An absolute encoder reads the steering angle of a wheel unit from a steel gear ring: module 3, 88 teeth, 20 degree pressure angle, 20 mm thick. We need the small gear on the encoder's shaft.

The axes are 162 mm apart. Taking the ring's lower face as zero, the 8 mm shaft comes down from above and ends at 2 mm; it has a flat over its last 18 mm. Heads of three M3 screws, on a 28 mm circle round the shaft, hang down to 22 mm. The encoder's bracket is at 24 mm.

The ring swings 130 degrees each way, slowly. The gear only turns the encoder, so the torque is negligible. There is dust and damp, and nobody will grease it. 60 a year.

A centre distance of 162 mm with module 3 and 88 teeth leaves 20 teeth for this gear. Acetal runs dry against steel and doesn't rust, and the load asks nothing more. At 60 a year it is turned from rod and hobbed; a mould wouldn't pay.

The teeth are 10 mm wide and start at the shaft's end, so they lie wholly within the ring's 20 mm. Above them a 20 mm hub brings the length to 19 mm, which ends 1 mm below the screw heads and 3 mm short of the bracket.

The hub holds an M4 set screw that bears on the shaft's flat, with 6 mm of plastic for its thread. The bore is 8.02 mm. Each tooth is 0.2 mm thin, so the mesh never binds.

The model, in build123d:

```python
"""Encoder pinion. z = 0 is its lower face, at the shaft's end, 2 mm above the ring's lower face."""

import math
from build123d import *

RING_MODULE = 3
SENSOR_TEETH = 20
PINION_TEETH = 17
BACKLASH = 0.2
UP, DOWN = (Align.CENTER, Align.CENTER, Align.MIN), (Align.CENTER, Align.CENTER, Align.MAX)


def polar(radius, angle):
    return radius * math.cos(math.radians(angle)), radius * math.sin(math.radians(angle))


def outline(points):
    """A polygon of (x, y) or (x, y, corner radius)."""
    if sum(a[0] * b[1] - a[1] * b[0] for a, b in zip(points, points[1:] + points[:1])) < 0:
        points = points[::-1]
    with BuildSketch() as sketch:
        Polygon(*[p[:2] for p in points], align=None)
        for x, y, radius in (p for p in points if len(p) > 2):
            fillet(sketch.vertices().sort_by_distance((x, y, 0))[0], radius)
    return sketch.sketch


def chamfered(profile):
    """(radius, z) corners of a turned profile that is given as (diameter, z) or (diameter, z, chamfer)."""
    points = [Vector(p[0] / 2, p[1]) for p in profile]
    corners = []
    for k, p in enumerate(profile):
        ends = (points[k - 1], points[(k + 1) % len(points)])
        corners += [points[k] + (end - points[k]).normalized() * p[2] for end in ends] if len(p) > 2 else [points[k]]
    return [(v.X, v.Y) for v in corners]


def turned(profile):
    return Plane.XZ * outline(chamfered(profile))


def toothed(module, count):
    """A 20 degree involute spur wheel with a tooth on +x."""
    pitch_r = module * count / 2
    base_r, tip_r, root_r = pitch_r * math.cos(math.radians(20)), pitch_r + module, pitch_r - 1.25 * module
    involute = lambda r: math.tan(angle := math.acos(min(1, base_r / r))) - angle
    half = lambda r: math.degrees((math.pi / 2 - BACKLASH / module) / count + involute(pitch_r) - involute(r))
    blend = module * math.sqrt(PINION_TEETH / count)  # the hob's fillet is wider on small wheels
    low_r, foot = root_r + 0.5 * blend, math.degrees(blend / root_r)
    flank = [(r, half(r)) for r in (low_r, (low_r + tip_r) / 2, tip_r)]
    root = [(root_r, half(root_r) + 0.33 * foot), (root_r + 0.12 * blend, half(root_r + 0.12 * blend) + 0.13 * foot), flank[0]]
    with BuildSketch() as sketch:
        with BuildLine():
            for at in (360 * k / count for k in range(count)):
                for way in (-1, 1):
                    for arc in (root, flank):
                        ThreePointArc(*[polar(r, at + way * angle) for r, angle in arc])
                Line(polar(tip_r, at - half(tip_r)), polar(tip_r, at + half(tip_r)))
                Line(polar(root_r, at + root[0][1]), polar(root_r, at + 360 / count - root[0][1]))
        make_face()
    return sketch.sketch


def top(z):
    return Plane.XY.offset(z)


def under(z):
    """Looking up at the level z: x stays, y turns round."""
    return Plane((0, 0, z), (1, 0, 0), (0, 0, -1))


def holes(plane, points, d, depth, lead_in=0):
    with Locations(*[plane.location * Pos(*p) for p in points]):
        Cylinder(d / 2, depth, align=DOWN, mode=Mode.SUBTRACT)
        if lead_in:
            Cone(d / 2, d / 2 + lead_in, lead_in, align=DOWN, mode=Mode.SUBTRACT)


def post(d, height, at=(0, 0, 0), way=(0, 0, 1), mode=Mode.ADD):
    with Locations(Plane(at, z_dir=way).location):
        Cylinder(d / 2, height, align=UP, mode=mode)


SENSOR_W, SENSOR_HUB, SENSOR_H, ENCODER_SHAFT = 10, 20, 19, 8
SENSOR_SIDE = Plane((SENSOR_HUB / 2, 0, SENSOR_W + 4.5), (0, 1, 0), (1, 0, 0))

with BuildPart() as pinion:
    extrude(toothed(RING_MODULE, SENSOR_TEETH), SENSOR_W)
    post(SENSOR_HUB, SENSOR_H)
    revolve(turned([(SENSOR_HUB - 1, SENSOR_H), (SENSOR_HUB, SENSOR_H), (SENSOR_HUB, SENSOR_H - 0.5)]), Axis.Z, mode=Mode.SUBTRACT)
    holes(top(SENSOR_H), [(0, 0)], ENCODER_SHAFT + 0.02, SENSOR_H, 0.3)
    holes(under(0), [(0, 0)], ENCODER_SHAFT + 0.02, SENSOR_H, 0.3)
    holes(SENSOR_SIDE, [(0, 0)], 4, SENSOR_HUB / 2)

result = pinion.part
```
